A 06B-1 roller chain drives each wheel axle of an outdoor robot, and this is the sprocket on the axle. The driving sprocket has 13 teeth and turns at 217 rpm; the axle should turn at 88 rpm and carries up to 40 Nm. Taking the shoulder on the axle as datum, the chain's middle lies 2.6 mm out, and a spacer with a 30 mm flange presses on the other end at 21.6 mm with 16 kN. The seat is 22 mm in diameter, with a 6 mm key 18 mm long that stands 2.5 mm proud. The hull's floor is 59 mm below the axle's centre, and a guard must still pass between floor and chain. Some grit and damp get in. 160 a year.

The speeds ask for 13 × 217 / 88 = 32 teeth. That gives a pitch radius of 48.6 mm, and the chain's plates reach about 53 mm, so 6 mm is left above the floor for the guard. With 36 teeth they would reach 58.7 mm and leave no room for it.

At 40 Nm the chain pulls 820 N. The key is loaded harder: 40 Nm at 11 mm radius is 3.6 kN, on 12 mm of straight key by 2.5 mm, or 121 MPa. I choose 7075-T6, which has a wide margin there at a third of steel's weight, and hard anodise it so that the teeth resist grit.

The toothed rim is 5.2 mm wide, turned to 102 mm and thinned toward the tips so that the chain finds them. The teeth follow ISO 606, which calls for a flank radius of 26 to 61 mm with 32 teeth. I take 40 mm, which just carries the teeth out to 102 mm, where they are still 0.1 mm thick. The driving sprocket has 14 mm, as its 13 teeth call for 11 to 18 mm; here that radius would let neighbouring gaps meet, and the teeth would run out to points at 100.8 mm. The hub is 40 mm across and runs the full 21.6 mm, because it passes on the clamping force. It leaves 6 mm of metal over the keyway. The blank is turned, the teeth are milled and the keyway is broached.

The model, in build123d:

```python
"""Axle sprocket."""

import math
from build123d import *

CHAIN_X = 127
PITCH = 9.525
ROLLER_D = 6.35
TOOTH_W = 5.2
LARGE_TEETH = 32
SEAT_R, SEAT_ANGLE, FLANK_R = 3.25, 130, 40  # ISO 606 gives flanks of 26 to 61 for 32 teeth
SPROCKET_X = CHAIN_X - TOOTH_W / 2
SPROCKET_BORE, SPROCKET_HUB_D, SPROCKET_END = 22, 40, 146
KEY = 6
HUB_KEY_DEPTH = 2.8
LEAD_IN = 0.5


def polar(radius, angle):
    return Vector(radius, 0).rotate(Axis.Z, angle)


def chamfered(section):
    """A turned section's corners (diameter, z, chamfer) as plain points (diameter, z)."""
    points = []
    for k, (d, z, *edge) in enumerate(section):
        if not edge:
            points.append((d, z))
            continue
        for other in (section[k - 1], section[(k + 1) % len(section)]):
            way = Vector((other[0] - d) / 2, other[1] - z).normalized() * edge[0]
            points.append((round(d + 2 * way.X, 4), round(z + way.Y, 4)))
    return points


def turned(section):
    with BuildPart(mode=Mode.PRIVATE) as body:
        with BuildSketch(Plane.XZ):
            Polygon(*[(d / 2, z) for d, z in chamfered(section)], align=None)
        revolve(axis=Axis.Z)
    return body.part


def pitch_radius(teeth):
    return PITCH / 2 / math.sin(math.pi / teeth)


def tip_diameter(teeth):
    return round(2 * pitch_radius(teeth) + 0.7 * ROLLER_D)


def tooth_gap(teeth):
    """Half of the ISO 606 gap on +x: its root, where seat and flank meet, the flank's centre, and the flank's end outside the tips."""
    roller, way = Vector(pitch_radius(teeth), 0), 180 - SEAT_ANGLE / 2 + 45 / teeth
    centre = roller + polar(SEAT_R + FLANK_R, way)
    return roller - Vector(SEAT_R, 0), roller + polar(SEAT_R, way), centre, centre + polar(FLANK_R, way - 180 + 10)


def tooth_gaps(teeth):
    root, meet, centre, end = tooth_gap(teeth)
    with BuildSketch() as gap:
        with BuildLine():
            RadiusArc(root, meet, SEAT_R)
            RadiusArc(meet, end, -FLANK_R)
            Polyline(end, (end.X + 2, end.Y), (end.X + 2, 0), root)
        make_face()
        mirror(about=Plane.XZ)
    with BuildSketch() as gaps, PolarLocations(0, teeth):
        add(gap.sketch)
    return gaps.sketch


def tooth_rim(teeth, z):
    """The rim of a sprocket from z up, thinned toward the tips so that the chain finds them."""
    tip = tip_diameter(teeth)
    return [(tip - 8, z), (tip, z + 0.8), (tip, z + TOOTH_W - 0.8), (tip - 8, z + TOOTH_W)]


def axle_sprocket_section():
    length = SPROCKET_END - SPROCKET_X
    return [(SPROCKET_BORE, 0, LEAD_IN), *tooth_rim(LARGE_TEETH, 0), (SPROCKET_HUB_D, TOOTH_W), (SPROCKET_HUB_D, length, 1), (SPROCKET_BORE, length, LEAD_IN)]


def keyway(bore, width, depth, length):
    with BuildPart(mode=Mode.PRIVATE) as way:
        Box(bore / 2 + depth, width, length, align=(Align.MIN, Align.CENTER, Align.MIN))
    return way.part


with BuildPart() as sprocket:
    add(turned(axle_sprocket_section()))
    extrude(tooth_gaps(LARGE_TEETH), TOOTH_W, dir=(0, 0, 1), mode=Mode.SUBTRACT)
    add(keyway(SPROCKET_BORE, KEY, HUB_KEY_DEPTH, SPROCKET_END - SPROCKET_X), mode=Mode.SUBTRACT)

result = sprocket.part
```
